- Outer skin of a benchtop vacuum oven: left side, front and control column. 500 a year.
- In mm: x from the left, y back from the column's face, z from the lower edge; height 655.
- Outline: left x 0, back to y 490; front y −102; step x 674; column to x 840.
- Chamber gasket: 489 square, corners R41, centred x 337, z 334; shifts 2.2 when hot.
- Silicone trim on the edge round the gasket: 1.5 thick, with a soft lip that shuts the slot.
- Column, x 757: gauge 52 (M3 on 63), z 588; controller 92 square, z 489; valve necks 30, z 369 and 255, 1.5 N·m.
- Thermostat x 734.5, z 101, M4 screws 28 apart; switch 28.5 × 22, x 794, z 100.
- Hinges x 0, y −75, z 154 and 562; keeper x 674, y −68, z 333: M6, 22 × 52.
- Light cable: y −81, z 298.
- Back cover: M4, x 13, z 49, 334, 619.
- Service opening from y 27, between 20 mm sill and lintel.

Left side, front and the column's face can come from one blank: 22 + 592 + 674 + 102 + 166 + 27 + 15 = 1,598 mm long before bend allowance. Six folds in 1.2 mm steel DC01 then replace welded seams at the visible corners. At 500 a year a press tool of that length would not pay, so the blank is laser-cut, folded, and powder-coated with the welded cabinet.

The front opening is 499 mm square with R46 corners. That leaves an even 5 mm round the gasket. The edge trim takes 1.5 mm of it; the other 3.5 mm, crossed only by the trim's soft lip, is more than the 2.2 mm by which the hot chamber shifts. On the column, the gauge has a 53 mm hole and each valve neck 30.5 mm.

At the back a 22 mm lip gives the cover a flat seat and holds three nuts for it. At the service opening the sheet turns back 27 mm and in 15 mm, which stiffens an edge that would otherwise hang free. This return is cut away for 20.2 mm at each end, where sill and lintel come in.

The part in build123d (millimetres):

```python
"""Wall. Left side, front, step, control column and front post, folded from one blank.

The constants give places in z from the floor, BASE_Z below the lower edge; the solid itself starts at z = 0, its lower edge.
"""

import math
from build123d import *

CAB_W, OVEN_W, CAB_H, BASE_Z = 840, 674, 655, 82
FRONT_Y, BACK_Y = -102, 490
MID_X = OVEN_W / 2
MID_Z = 416
SKIN = 1.2
SEAM = 0.2
POST_W = 27
SILL_H = 20
RETURN_W = 15
BACK_LIP = 22
THROAT = 499
THROAT_R = 46
COVER_SCREWS = [(x, MID_Z + dz) for x in (13, OVEN_W - 13) for dz in (-285, 0, 285)]
LEAF_SCREWS = (22, 52)
HINGE_Y = -109
HINGE_Z = (236, 644)
LEAF_REACH = 34
LATCH_Z = 415
KEEPER_Y = -68
COLUMN_X = (OVEN_W + CAB_W) / 2
GAUGE_Z = 670
GAUGE_CASE = 52
GAUGE_PCD = 63
CONTROLLER_Z = 571
CONTROLLER_CUT = 92
DIAL_AT = (734.5, 183)
THERMOSTAT_SPAN = 28
SPINDLE_HOLE = 10
SWITCH_AT = (794, 182)
SWITCH_CUT = (28.5, 22)
VALVE_Z = (451, 337)  # vacuum, vent
VALVE_NECK = 30
LIGHT_HOLES, SMALL_HOLE = ((-137, 500), (-81, 380)), 12  # light cable out of the door, into the cabinet; its plug passes the bare hole
CLEAR = {3: 3.4, 4: 4.5, 5: 5.5, 6: 6.6, 8: 9}
CLINCH_HOLE = {3: 4.2, 4: 5.4, 6: 8.7}
Z = Vector(0, 0, 1)
UP = (Align.CENTER, Align.CENTER, Align.MIN)


def outline(*corners):
    """A face through corners (x, y) or (x, y, radius)."""
    with BuildSketch() as shape:
        Polygon(*[c[:2] for c in corners], align=None)
        for x, y, radius in (c for c in corners if len(c) > 2):
            fillet(shape.vertices().sort_by_distance((x, y, 0))[0], radius)
    return shape.sketch


def folded(thickness, *points):
    """Section of bent sheet. The points follow one face; the metal lies to their left."""
    points = [Vector(p) for p in points]
    lefts = [Z.cross((b - a).normalized()) for a, b in zip(points, points[1:])]
    near, far = [], []
    for point, before, after in zip(points, [lefts[0], *lefts], [*lefts, lefts[-1]]):
        other = point + (before + after) * (thickness / (1 + before.dot(after)))
        turn = before.cross(after).Z
        radii = ((), ()) if abs(turn) < 1e-6 else ((2 * thickness,), (thickness,))[:: 1 if turn > 0 else -1]
        near.append((point.X, point.Y, *radii[0]))
        far.append((other.X, other.Y, *radii[1]))
    return outline(*near, *far[::-1])


def block(xs, ys, zs, mode=Mode.ADD):
    """A box between two values on each axis."""
    with Locations(tuple(sum(span) / 2 for span in (xs, ys, zs))):
        Box(*[abs(b - a) for a, b in (xs, ys, zs)], mode=mode)


def bores(diameter, points, span, plane=Plane.XY, mode=Mode.SUBTRACT):
    """Round holes, or bosses, at points of a plane, between two heights over it."""
    with Locations(*[plane.location * Pos(u, v, min(span)) for u, v in points]):
        Cylinder(diameter / 2, abs(span[1] - span[0]), align=UP, mode=mode)


def slab(width, height, radius, span, points=((0, 0),), plane=Plane.XY, mode=Mode.ADD, taper=0):
    """Rectangles with round corners at points of a plane, from the first height over it to the second."""
    with BuildSketch(plane.offset(span[0])) as shape:
        with Locations(*points):
            RectangleRounded(width, height, radius) if radius else Rectangle(width, height)
    extrude(shape.sketch, amount=abs(span[1] - span[0]), dir=plane.z_dir * math.copysign(1, span[1] - span[0]), taper=taper, mode=mode)


def grid(width, height, centre=(0, 0)):
    """The four corners of a rectangle."""
    return [(centre[0] + a * width / 2, centre[1] + b * height / 2) for b in (-1, 1) for a in (-1, 1)]


GAUGE_HOLES = [(GAUGE_PCD / 2 * math.sin(k * math.tau / 3), GAUGE_PCD / 2 * math.cos(k * math.tau / 3)) for k in range(3)]

face = Plane.XZ.shift_origin((0, 0, -BASE_Z))
through = (-SKIN, 0)
with BuildPart() as part:
    plan = folded(SKIN, (BACK_LIP, BACK_Y), (0, BACK_Y), (0, FRONT_Y), (OVEN_W, FRONT_Y), (OVEN_W, 0), (CAB_W, 0), (CAB_W, POST_W), (CAB_W - RETURN_W, POST_W))
    extrude(plan, amount=CAB_H)
    for ends in ((0, SILL_H + SEAM), (CAB_H - SILL_H - SEAM, CAB_H)):  # sill and lintel come in here
        block((CAB_W - RETURN_W, CAB_W), (POST_W - 2 * SKIN, POST_W), ends, Mode.SUBTRACT)
    slab(THROAT, THROAT, THROAT_R, through, [(MID_X, MID_Z)], face.offset(-FRONT_Y), Mode.SUBTRACT)
    bores(GAUGE_CASE + 1, [(COLUMN_X, GAUGE_Z)], through, face)
    bores(CLEAR[3], [(COLUMN_X + x, GAUGE_Z + z) for x, z in GAUGE_HOLES], through, face)
    slab(CONTROLLER_CUT, CONTROLLER_CUT, 0, through, [(COLUMN_X, CONTROLLER_Z)], face, Mode.SUBTRACT)  # IEC 61554, 96 x 96
    bores(VALVE_NECK + 0.5, [(COLUMN_X, z) for z in VALVE_Z], through, face)
    bores(SPINDLE_HOLE, [DIAL_AT], through, face)
    bores(CLEAR[4], [(DIAL_AT[0] + s * THERMOSTAT_SPAN / 2, DIAL_AT[1]) for s in (-1, 1)], through, face)
    slab(*SWITCH_CUT, 0, through, [SWITCH_AT], face, Mode.SUBTRACT)
    bores(CLINCH_HOLE[4], COVER_SCREWS, (-BACK_Y, SKIN - BACK_Y), face)
    side = Plane.YZ.shift_origin((0, 0, -BASE_Z))
    bores(CLEAR[6], [p for z in HINGE_Z for p in grid(*LEAF_SCREWS, (HINGE_Y + LEAF_REACH, z))], (0, SKIN), side)
    bores(CLEAR[6], grid(*LEAF_SCREWS, (KEEPER_Y, LATCH_Z)), (OVEN_W - SKIN, OVEN_W), side)
    bores(SMALL_HOLE, LIGHT_HOLES[1:], (0, SKIN), side)

result = part.part
```
